One person carries a full ash vacuum cleaner by this handle, and winds the cord on it afterwards. Datum: the handle's middle; heights from the floor.

- It stands on the plastic head cover: flat at 468.5 out to about 80 mm either side, then sloping down to 445 at 110 mm.
- Between the feet the cover is sunk to 456.5, with ribs up to 461. A hand must fit over them.
- Two 4.2 x 16 screws come up through the cover's 2.5 mm wall, 75 mm either side of the middle.
- A separate cover strip, 27 x 118 mm, snaps into the top. Its two hooks sit 57.5 mm either side of the middle.
- Cord to be stored: 4 m, 6.5 mm thick.
- Lift: 170 N.
- Room: up to height 560, and 200 mm to either side.
- 60,000 a year.

The grip is a beam between two screws 150 mm apart. 170 N at its middle gives 170 x 150/4 = 6.4 Nm. It is a trough, about 34 mm wide and 11 mm high with a 2.5 mm floor; its section modulus of some 200 mm³ makes that about 32 MPa. Glass-filled polypropylene, PP-GF30, carries this, and the trough avoids a thick, sinking grip.

The grip's underside is at 490, which leaves 29 mm over the ribs and 130 mm between the feet. Its lower edges are rounded to 4 mm for the fingers. The top has a 2 mm recess for the strip, and windows in the trough's floor for its hooks.

The feet follow the cover's slope. Each holds an 8.4 mm boss with a 3.35 mm pilot hole for the screw.

Beyond the feet, horns reach out to 139 mm on either side, with tips that turn down a little to keep the cord on. Feet and horns are cored from below, round a rib, so the walls stay even.

The part in FreeCAD (millimetres):

```python
"""Handle."""

import math
import FreeCAD as App
import Part
from FreeCAD import Vector

WALL = 2.5
DRAFT, SLIGHT, DEEP = 0.7, 0.55, 1  # of walls, of pins and ribs, and of deep cores
PILOT = 3.35
RIM = 468.5
RIM_SIDE = [(110, 445), (80.5, RIM, 4), (0, RIM)]
HANDLE_TOP = 501
HORN_TOP = 485
HANDLE_SCREW_Y = 75
STRIP = (27, 118)
HANDLE_BACK = [(139, 476), (138.9, 480, 4), (133, HORN_TOP, 8), (91, HORN_TOP, 4), (65, HANDLE_TOP, 8), (0, HANDLE_TOP)]
HANDLE_ARCH = [(67.6, 440), (65, 490, 6), (0, 490)]
HORN_UNDER = [(131, 476.5, 10), (124, 479.5, 10), (101, 479, 14), (90, 440)]
GRIP_ROUND = 4
TROUGH, HOOK_Y = 492.5, 57.5


def tan(angle):
    return math.tan(math.radians(angle))


def mirrored(points):
    return points + [(-x, *rest) for x, *rest in reversed(points)] if points[-1][0] else mirrored(points[:-1])


def inset(points, t):
    """The same run of corners, t further to its left."""
    run = [Vector(*p[:2]) for p in points]
    ways = [(b - a).normalize() for a, b in zip(run, run[1:])]
    moved = []
    for p, at, a, b in zip(points, run, ways[:1] + ways, ways + ways[-1:]):
        at = at + Vector(-a.y - b.y, a.x + b.x) * (t / (1 + a.dot(b)))
        moved.append((at.x, at.y, *(r - t * math.copysign(1, a.cross(b).z) for r in p[2:])))
    return moved


def outline(points):
    """A closed flat wire; a corner's third number is its radius."""
    corners = [Vector(*p[:2]) for p in points]
    bends = []
    for i, (p, at) in enumerate(zip(points, corners)):
        r = p[2] if len(p) > 2 else 0
        if not r:
            bends.append((at,))
            continue
        a = (corners[i - 1] - at).normalize()
        b = (corners[(i + 1) % len(corners)] - at).normalize()
        half = a.getAngle(b) / 2
        start = at + a * (r / math.tan(half))
        mid = at + (a + b).normalize() * (r / math.sin(half) - r)
        end = at + b * (r / math.tan(half))
        bends.append((start, mid, end))
    edges = []
    for bend, after in zip(bends, bends[1:] + bends[:1]):
        if len(bend) == 3:
            edges.append(Part.Arc(*bend).toShape())
        edges.append(Part.LineSegment(bend[-1], after[0]).toShape())
    return Part.Wire(edges)


def rect(w, h, r):
    x, y = w / 2, h / 2
    return outline([(-x, -y, r), (x, -y, r), (x, y, r), (-x, y, r)])


def side_view(points, reach):
    """A solid from its side view in y and z, reaching as far to either side."""
    solid = Part.Face(outline(points)).extrude(Vector(0, 0, 2 * reach))
    # turns x, y, z into y, z, x
    solid.Placement = App.Placement(Vector(-reach, 0, 0), App.Rotation(Vector(1, 1, 1), 120))
    return solid


def end_view(points, y, length):
    """A solid from its end view in x and z, running along y."""
    corners = [Vector(x, y, z) for x, z in points + points[:1]]
    return Part.Face(Part.makePolygon(corners)).extrude(Vector(0, length, 0))


def drafted(w, h, r, length, draft):
    """A rounded block that narrows along z; a negative length goes down."""
    d = abs(length) * tan(draft)
    end = rect(w - 2 * d, h - 2 * d, r - d)
    end.translate(Vector(0, 0, length))
    return Part.makeLoft([rect(w, h, r), end], True, True)


def post(d, length, draft, at):
    """A round boss or hole, d across where it starts."""
    return Part.makeCone(d / 2, d / 2 - length * tan(draft), length, Vector(*at))


def handle_hollow():
    """A foot and its horn are cored from below, round a boss and a rib"""
    back = inset(HANDLE_BACK, WALL + 0.3)
    rib_top = 0.7 + 48 * tan(SLIGHT)
    rib = end_view(mirrored([(0.7, 450), (rib_top, 498)]), HANDLE_SCREW_Y - 9, 72)
    slot = drafted(28, 6, 1, 20, DRAFT).translated(Vector(0, HOOK_Y + 5.2, 480))
    # window for a hook of the cover strip
    window = Part.makeBox(11, 5, 5, Vector(-5.5, HOOK_Y - 2.3, TROUGH - 5))
    return (
        drafted(31, 68, 3, 50, DEEP)
        .translated(Vector(0, 102.3, 450))
        .fuse(slot)
        .common(side_view(mirrored([(back[0][0], 440), *back]), 25))
        .cut(post(8.4, 40, -DRAFT, (0, HANDLE_SCREW_Y, 460)))
        .cut(rib)
        .fuse(post(PILOT, 23, SLIGHT, (0, HANDLE_SCREW_Y, RIM - 1)))
        .fuse(window)
    )


# one even draft on its sides
sides = end_view(mirrored([(18.9, 430), (17, HANDLE_TOP + 2)]), -150, 300)
handle = side_view(mirrored([*HANDLE_ARCH[-2::-1], *HORN_UNDER[::-1], *HANDLE_BACK]), 25).common(sides)

grip_edges = [
    e
    for e in handle.Edges
    if abs(e.CenterOfMass.x) > 10
    and abs(e.CenterOfMass.y) < HANDLE_ARCH[0][0]
    and e.CenterOfMass.z < TROUGH
]
handle = handle.makeFillet(GRIP_ROUND, grip_edges)
top_edges = [
    e
    for e in handle.Edges
    if abs(e.CenterOfMass.x) > 10 and e.CenterOfMass.z > HANDLE_TOP - 0.01
]
handle = handle.makeFillet(1.2, top_edges)
handle = handle.cut(side_view(mirrored([(110, 420), *RIM_SIDE]), 50))

top = Vector(0, 0, HANDLE_TOP)
strip = Part.Face(rect(STRIP[0] + 0.4, STRIP[1] + 0.4, 4.2)).extrude(Vector(0, 0, -2))
handle = handle.cut(strip.translated(top))
trough = drafted(STRIP[0] - 1, 2 * HOOK_Y + 0.4, 3, TROUGH - HANDLE_TOP, 1)
handle = handle.cut(trough.translated(top))

# sunk panels
normal = Vector(0, HANDLE_TOP - HORN_TOP, HANDLE_BACK[3][0] - HANDLE_BACK[4][0])
panel = drafted(29, 23, 4, -0.8, 20)
panel.Placement = App.Placement(
    Vector(0, 78.5, HORN_TOP + 7.75), App.Rotation(Vector(0, 0, 1), normal)
)

for tool in (handle_hollow(), panel):
    handle = handle.cut(tool).cut(tool.rotated(Vector(0, 0, 0), Vector(0, 0, 1), 180))

result = handle.removeSplitter()
Part.show(result)
```
